Needed: the inner end of a drone's plug-on outer wing, which closes the wing and lines up everything that crosses the joint. Datum: the joint's plane and the axis of the 16 mm spar that runs through it.
- Fits between skins of 228 mm chord, 31 mm thick outside, 0.7 mm wall.
- Alignment pin, 8 mm, 20 mm deep: 45 ahead, 1.2 below.
- Metal locking tongue, 12 x 4 mm, entering 30 mm: 67 aft, 0.2 below. Its M4 thread lies 23 mm in; the screw, head 7.6 mm, comes from below.
- Electrical plug 22 x 9 mm, 10 mm deep: 37 aft, 0.8 above.
- The aileron's 1.5 mm hinge wire ends at the joint, 104 aft and 1.5 above, where pliers must grip it. Its 3 mm guide tube starts 10 mm further in.
- Spar, pin, plug and guide tube are bonded in here; the tongue stays on the inner wing when the panel comes off.
- Twist from the wing: 4 N m. Bending stays in the spar.
- Crews join it outdoors, in gloves. 60 a year.

Four things cross this joint and a fifth ends at it, and most need deep pockets that cutters reach badly. Sintered PA12 makes them all in one light piece.

A 2 mm end wall closes the section, and a flange 10 mm wide and 1 mm thick gives the skins a bonding face. Material stands only round the seats. The spar has a 20 mm boss, 25 mm deep. The twist reaches the pin as 4 N m / 45 mm = 89 N, about 0.6 MPa on its bore.

Seats are 0.3 mm wider than what they hold: glue fills this round spar, pin, plug and guide tube, and the tongue slides in it. The tongue's slot flares over its first 8 mm, to 2 mm above and below the tongue. The spar goes in first, so a gloved crew need only hold the panel's twist within 2 mm / 67 mm, or 1.7 degrees: about 4.5 mm at the trailing edge. Under the tongue, 2.5 mm of plastic is clamped by the screw, whose head goes up an 8.4 mm well. A narrower opening behind the plug stops it and passes its leads.

The wire ends in an 8 mm wide pocket with room for plier tips. The guide tube lies in a groove that is open on top, where the upper skin closes it.

CAD program (CadQuery, mm):

```python
"""Left panel block.

x runs outboard from the joint's plane, y aft and z up; the 16 mm spar's axis lies at y = -5, z = -1.8.
"""

import math
import cadquery as cq

WING_NOSE = -80
INCIDENCE = 1.5
SKIN_BOND = 0.15
SPAR_Y = -5
TRAILING_T = 1.1
TIP_X = 660
OUTER_Z = -5
CAMBER = 0.22
WING_WALL = 0.7
OUTER_WING = ((WING_NOSE, 148, 31), (-77, 103, 23))  # nose, tail and thickness at the root and at the tip
OUTER_SPAR_D = 16
OUTER_SPAR_Z = -1.8
FIT = 0.3
END_RIB_T = 2
RIB_FLANGE = (10, 1)
RIB_END = 0.97
PIN_D, PIN_L, NOSE_PIN_Y = 8, 40, -50  # incidence pins
FLARE, FLARE_L = 2, 8  # lead-in of the tongues' slots
TONGUE_L, TONGUE_W, TONGUE_T = 60, 12, 4
TONGUE_PITCH, TONGUE_SEAT = 46, 4.5
# tongue, mouth, plug, plug_at, pin: y and z from the origin; mouth: x where the slot's flare begins; plug: length, width, height
PANEL_JOINT = ((62, -2), 0, (10, 22, 9), (0, 32, -1), (NOSE_PIN_Y, -3))
AILERON = ((214, 648), (87, 63), 110, 213.5)  # ends, hinge_y, servo_x, wire_lead
WIRE_GUIDE_D = 3
GUIDE_SEAT = 9
HINGE_DEPTH = 2.6
LINK_L = 60
SERVO_COVER = (-43, 11, -17, 34)


def box(x0, x1, y0, y1, z0, z1):
    return cq.Workplane("XY").box(x1 - x0, y1 - y0, z1 - z0, centered=False).translate((x0, y0, z0))


def post(d, z0, z1, x, y):
    return cq.Workplane("XY", origin=(x, y, z0)).circle(d / 2).extrude(z1 - z0)


def across(d, x0, x1, y, z):
    return cq.Workplane("YZ", origin=(x0, y, z)).circle(d / 2).extrude(x1 - x0)


def slab_x(x0, x1):
    return box(x0, x1, -2000, 2000, -1000, 1000)


def steps(a, b, count):
    return [a + (b - a) * k / count for k in range(count + 1)]


def half_thickness(u):
    """Of a four-digit NACA section that is 1 thick, at the share u of its chord."""
    return 5 * (0.2969 * u ** 0.5 - 0.126 * u - 0.3516 * u ** 2 + 0.2843 * u ** 3 - 0.1036 * u ** 4)


def chord_z(y):
    return OUTER_Z - (y - WING_NOSE) * math.tan(math.radians(INCIDENCE))


def foil_row(x):
    """Nose, tail and thickness of the wing at x."""
    return [a + (b - a) * x / TIP_X for a, b in zip(*OUTER_WING)]


def foil_point(x, y, side):
    """A point of the upper (1) or lower (-1) skin."""
    nose, tail, thick = foil_row(x)
    u = (y - nose) / (tail - nose)
    camber = CAMBER * (thick - 2 * WING_WALL)
    half = thick * half_thickness(u) + TRAILING_T / 2 * u
    return cq.Vector(x, y, chord_z(y) + 4 * camber * u * (1 - u) + side * half)


def core_point(x, turn):
    """The inside of a moulded wing, with z from its chord; turn runs from the lower trailing edge (-1) round the nose to the upper (1)."""
    nose, tail, thick = foil_row(x)
    u, nose, thick = 1 - math.cos(turn * math.pi / 2), nose + WING_WALL, thick - 2 * WING_WALL
    return cq.Vector(x, nose + u * (tail - nose), thick * (4 * CAMBER * u * (1 - u) + math.copysign(half_thickness(u), turn)))


def outward(x, turn, step=0.001):
    """The normal of the wing's inside."""
    lengthwise = core_point(x + step, turn) - core_point(x - step, turn)
    return lengthwise.cross(core_point(x, turn + step) - core_point(x, turn - step)).normalized()


def wing_point(x, turn, depth):
    """The point of a section, square to x, that lies so deep under the wing's skin."""
    normal = outward(x, turn)
    flat = cq.Vector(0, normal.y, normal.z)
    point = core_point(x, turn) - flat * ((depth - WING_WALL) / flat.dot(flat))
    return cq.Vector(x, point.y, point.z + chord_z(point.y))


def wing_body(depth, end):
    """What lies so deep under a moulded wing's skin, short of the thin trailing edge."""
    sections = []
    for x in (0, TIP_X):
        points = [wing_point(x, turn, depth) for turn in steps(-end, end, 32)]
        skin = cq.Edge.makeSpline(points, parameters=list(range(len(points))))
        sections.append(cq.Wire.assembleEdges([skin, cq.Edge.makeLine(points[-1], points[0])]))
    return cq.Solid.makeLoft(sections)


def hinge(ends, hinge_y, servo_x):
    """The hinge's frame: x along the wire, y aft and parallel to the servo's cover."""
    start, end = (foil_point(x, y, 1) - cq.Vector(0, 0, HINGE_DEPTH) for x, y in zip(ends, hinge_y))
    wire = (end - start).normalized()
    middle = start + wire * (servo_x + (SERVO_COVER[0] + SERVO_COVER[1]) / 2)
    cover_y = middle.y - LINK_L + (SERVO_COVER[2] + SERVO_COVER[3]) / 2
    chordwise = foil_point(middle.x, cover_y + 20, -1) - foil_point(middle.x, cover_y - 20, -1)
    return cq.Location(cq.Plane(start, wire, wire.cross(chordwise)))


def joint_blocks(joint):
    """What stays solid round tongue, plug and pin."""
    (y, z), mouth_x, (length, width, height), plug_at, (pin_y, pin_z) = joint
    mouth_z = z - TONGUE_T / 2 - FLARE - 1.3
    mouth_w = TONGUE_W + FLARE + 3
    return [
        box(-TONGUE_L / 2 - 2, TONGUE_L / 2 + 2, y - TONGUE_W / 2 - 1.5, y + TONGUE_W / 2 + 1.5,
            z - TONGUE_SEAT + 1, z + TONGUE_T / 2 + 1.6),
        post(11, z - 30, z + 6.5, TONGUE_PITCH / 2, y),
        box(mouth_x, mouth_x + FLARE_L, y - mouth_w / 2, y + mouth_w / 2,
            mouth_z, mouth_z + TONGUE_T + 2 * FLARE + 3),
        across(PIN_D + 4, -PIN_L / 2 - 2.5, PIN_L / 2 + 2.5, pin_y, pin_z),
        box(-PIN_L / 2, PIN_L / 2, pin_y - 0.6, pin_y + 0.6, pin_z - 30, pin_z + 30),
        cq.Workplane("XY", origin=plug_at).box(2 * length + 3, width + 3, height + 3),
    ]


def joint_holes(joint):
    (y, z), mouth_x, (length, width, height), plug_at, (pin_y, pin_z) = joint
    slot_w, slot_t = TONGUE_W + FIT, TONGUE_T + FIT
    mouth = (
        cq.Workplane("YZ", origin=(mouth_x, y, z + FIT / 2))
        .rect(slot_w + FLARE, slot_t + 2 * FLARE)
        .workplane(offset=FLARE_L)
        .rect(slot_w, slot_t)
        .loft()
    )
    return [
        cq.Workplane("XY", origin=(0, y, z + FIT / 2)).box(TONGUE_L + 1, slot_w, slot_t),
        mouth,
        post(4.5, z - 40, z + 5, TONGUE_PITCH / 2, y),
        post(8.4, z - 40, z - TONGUE_SEAT, TONGUE_PITCH / 2, y),
        across(PIN_D + FIT, -PIN_L / 2 - 0.5, PIN_L / 2 + 0.5, pin_y, pin_z),
        cq.Workplane("XY", origin=plug_at).box(2 * length, width + FIT, height + FIT),
        cq.Workplane("XY", origin=plug_at).box(2 * length + 6, width - 2, height - 2),
    ]


def guide_groove(length):
    """The wire guide's seat: it is open on top, where the upper skin closes it."""
    width = WIRE_GUIDE_D + FIT
    return cq.Workplane("YZ").center(0, width / 2).slot2D(2 * width, width, 90).extrude(length)


def make_left_panel_block():
    """The outer panel's side of the panel joint."""
    ends, hinge_y, servo_x, wire_lead = AILERON
    wire_end = hinge(ends, hinge_y, servo_x) * cq.Location(cq.Vector(-wire_lead, 0, 0))  # pliers reach it here once the panel is off
    seat = WING_WALL + SKIN_BOND

    # a flange follows the skins
    piece = slab_x(-1, RIB_FLANGE[0]).cut(wing_body(seat + RIB_FLANGE[1], 0.9))

    # what is filled out to the skins
    solid = [
        slab_x(-1, END_RIB_T),
        across(OUTER_SPAR_D + 4, -1, PIN_L / 2 + 5, SPAR_Y, OUTER_SPAR_Z),
        *joint_blocks(PANEL_JOINT),
        box(-3, 2 * GUIDE_SEAT, -5.5, 5.5, -4.5, 5).val().moved(wire_end),
    ]
    for block in solid:
        piece = piece.union(block)
    piece = piece.intersect(wing_body(seat, RIB_END))

    holes = [
        across(OUTER_SPAR_D + FIT, -5, TIP_X, SPAR_Y, OUTER_SPAR_Z),
        *joint_holes(PANEL_JOINT),
        box(-3, 5, -4, 4, -3, 5).val().moved(wire_end),
        guide_groove(30).val().moved(wire_end),
    ]
    for tool in holes:
        piece = piece.cut(tool)
    return piece


result = make_left_panel_block()
```
